- Keeps two needle cages apart inside a planet pinion, so that they resist its tilting.
- Pin through the middle: 20 mm.
- Pinion bore: 26.0 mm, 31 mm from end to end, closed by a washer at each end.
- Needle cages: K 20x26x13, one on each side, free to float a little endwise.
- Oil leaves the pin through a 2.5 mm hole at mid-length, right under the spacer, and must reach both cages.
- Pinion and pin turn against each other at 4,400 rpm, in transmission fluid up to 120 °C.
- 600,000 a year.

Two 13 mm cages leave 5 mm in the pinion. The spacer takes 4.5, so 0.5 mm remains for float and the rows stay 17.5 mm apart between centres.

It has to clear the oil hole, so it is guided from outside: 25.6 mm in the 26.0 bore, 0.2 a side. Its own bore is 21.6, which keeps at least 0.6 mm open round the pin. Oil spreads through that gap to both rows.

The ring only floats between the cages and carries no tooth load. Pressed and sintered steel, tumbled, is enough, and a plain ring comes straight out of the die.

CAD program (FreeCAD, mm):

```python
"""Row spacer."""

import FreeCAD as App
import Part
from FreeCAD import Vector

SPACER_D, SPACER_BORE, SPACER_W = 25.6, 21.6, 4.5

outer = Part.makeCylinder(SPACER_D / 2, SPACER_W)
bore = Part.makeCylinder(SPACER_BORE / 2, SPACER_W)

result = outer.cut(bore)
Part.show(result)
```
